- Steers a drone in cruise at 80 km/h; swings ±25°.
- Datum: the hinge line, with heights from the fin's reference plane.
- Room in the fin: height 6 to 189 mm; a hollow of 6.1 mm half-width round the hinge.
- Trailing edge: 46 mm behind the hinge at the foot, 58 mm at the top.
- Two fin lugs, 6 mm wide, at heights 30 and 140. Beside each, below it, goes a brass bush 3.5 mm in diameter and 6 mm long.
- Hinge wire 2 mm, pushed in from the foot and shut in by a 2.9 mm tapping screw with a sunk head.
- Control horn: 2 mm plate at height 95, standing out on the right, its foot 2.5 to 16 mm behind the hinge, its rod 16 mm off the hinge.
- Loads: 0.07 N m from the air; 69 N on the rod if the servo stalls.
- 80 a year.

Light and hollow, with hard points only at the hinge and horn: that is a shape for laser-sintered PA12, made in one piece with its ribs inside.

The rudder is 178 mm tall. Its nose is a 5.4 mm radius about the hinge, so the gap to the fin, 0.7 mm at its narrowest, stays the same at every angle. Flat sides run back to an edge 1.1 mm thick. The wall is 0.9 mm.

At each lug a notch of 6.8 mm leaves 0.4 mm on either side. Solid blocks beside the notches hold the bushes, so brass and not nylon turns on the wire. The wire's bore is 2.3 mm, which also serves as the screw's pilot, and the foot has a 6 mm seat for the screw's head.

A 6 mm thick rib backs the horn's 2.2 mm slot, where a stalled servo's 69 N comes in. A 4.2 mm way through all ribs lets the powder out.

It carries no balance weight, so flutter above cruise speed has to be tested.

CAD program (FreeCAD, mm):

```python
"""Rudder. X is the height from the fin's reference plane, Y runs aft and Z to the right; the hinge line lies at y = 925, z = 0."""

import math
import FreeCAD as App
import Part
from FreeCAD import Vector

X = Vector(1, 0, 0)
Z = Vector(0, 0, 1)
SIDES = (1, -1)  # right, left
SLIP = 0.2  # on the width of the horn's slot
HINGE_WIRE = 2
LUG = 6
BUSH_SEAT = 3.6
LUG_PLAY = 0.4
KEEPER_SEAT = (6, 3)
FLAP_R = 5.4
FIN = [(-10, 755, 970, 0), (70, 794, 975, 0), (154, 834, 981, 0), (180, 855, 983, 0), (200, 890, 984, 0), (211, 944, 984, 0)]
RUDDER_X = (10, 188)
RUDDER_Y = 925
RUDDER_HORN = 95
FIN_LUGS = (30, 140)
TAIL_EDGE = 0.55
TAIL_WALL = 0.9
HORN = 2
HORN_BASE = (2.5, 16, -2.5)


def block(xs, ys, zs):
    """A box between two stations, with Y and Z from the hinge line."""
    return Part.makeBox(xs[1] - xs[0], ys[1] - ys[0], zs[1] - zs[0], Vector(xs[0], RUDDER_Y + ys[0], zs[0]))


def peg(at, along, d, length):
    """A round hole from a point along a direction, with Y and Z from the hinge line."""
    return Part.makeCylinder(d / 2, length, Vector(*at) + Vector(0, RUDDER_Y, 0), along)


def about(centre, size):
    return centre - size / 2, centre + size / 2


def blend(rows, u):
    """The row at station u, on curves that pass through the rows and never overshoot them."""
    rates = [[(q - p) / (b[0] - a[0]) for p, q in zip(a, b)] for a, b in zip(rows, rows[1:])]
    slopes = [rates[0], *([2 * p * q / (p + q) if p * q > 0 else 0 for p, q in zip(a, b)] for a, b in zip(rates, rates[1:])), rates[-1]]
    k = min(sum(r[0] <= u for r in rows), len(rows) - 1) - 1
    h = rows[k + 1][0] - rows[k][0]
    t = (u - rows[k][0]) / h
    return [(1 + 2 * t) * (1 - t) ** 2 * a + t * (1 - t) ** 2 * h * p + t * t * (3 - 2 * t) * b + t * t * (t - 1) * h * q for a, b, p, q in zip(rows[k], rows[k + 1], slopes[k], slopes[k + 1])]


def flap_body(xs, place, edge, inset=0):
    """place(x) gives hinge y, hinge z, nose radius and the trailing edge's y; with inset, the room inside."""
    sections = []
    for x in xs:
        y, z, r, trail = place(x)
        hinge, tail = Vector(x, y, z), Vector(x, trail, 0)
        reach = min((r - inset - 0.5) / (r - edge), 0.94) if inset else 1
        lean = math.asin((r - edge) / (tail - hinge).Length)
        aft = tail - hinge
        aft.normalize()
        shoulders = [hinge + (X.cross(aft) * (side * math.cos(lean)) + aft * math.sin(lean)) * (r - inset) for side in SIDES]
        ends = [hinge + (tail - hinge) * reach + Z * (side * (r + (edge - r) * reach - inset)) for side in SIDES]
        sections.append(Part.Wire([
            Part.Arc(shoulders[0], hinge - aft * (r - inset), shoulders[1]).toShape(),
            Part.LineSegment(shoulders[1], ends[1]).toShape(),
            Part.LineSegment(ends[1], ends[0]).toShape(),
            Part.LineSegment(ends[0], shoulders[0]).toShape(),
        ]))
    return Part.makeLoft(sections, True, True)


xs = RUDDER_X
place = lambda x: (RUDDER_Y, 0, FLAP_R, blend(FIN, x)[2])
edge = TAIL_EDGE
lugs = FIN_LUGS
horn = RUDDER_HORN

part = flap_body(xs, place, edge)

# The room inside, less the ribs and the solid nose at the lugs
room = flap_body((xs[0] + 2, xs[1] - 2), place, edge, TAIL_WALL)
for u in lugs:
    room = room.cut(block((u - 1.5 * LUG - 2, u + LUG / 2 + 4.5), (-20, 5.6), (-20, 20)))
    room = room.cut(block(about(u, 1), (-20, 80), (-20, 20)))
room = room.cut(block(about(horn, 6), (-20, 80), (-20, 20)))
room = room.cut(block((xs[0], lugs[0]), (-20, 5.6), (-20, 20)))
part = part.cut(room.removeSplitter())

for u in lugs:
    part = part.cut(block(about(u, LUG + 2 * LUG_PLAY), (-20, 4.4), (-20, 20)))
    part = part.cut(peg((u, 0, 0), -X, BUSH_SEAT, 1.5 * LUG + LUG_PLAY + 0.1))

# Where the hinge wire goes in; its bore is the pilot of the keeper screw
part = part.cut(peg((xs[0] - 1, 0, 0), X, KEEPER_SEAT[0], KEEPER_SEAT[1] + 1))
part = part.cut(peg((-700, 0, 0), X, HINGE_WIRE + 0.3, 1400))
part = part.cut(peg((-700, 10, 0.4), X, 4.2, 1400))  # lets the powder out
part = part.cut(block(about(horn, HORN + SLIP), (HORN_BASE[0] - 0.1, HORN_BASE[1] + 0.1), (HORN_BASE[2], 12)))

result = part
Part.show(result)
```
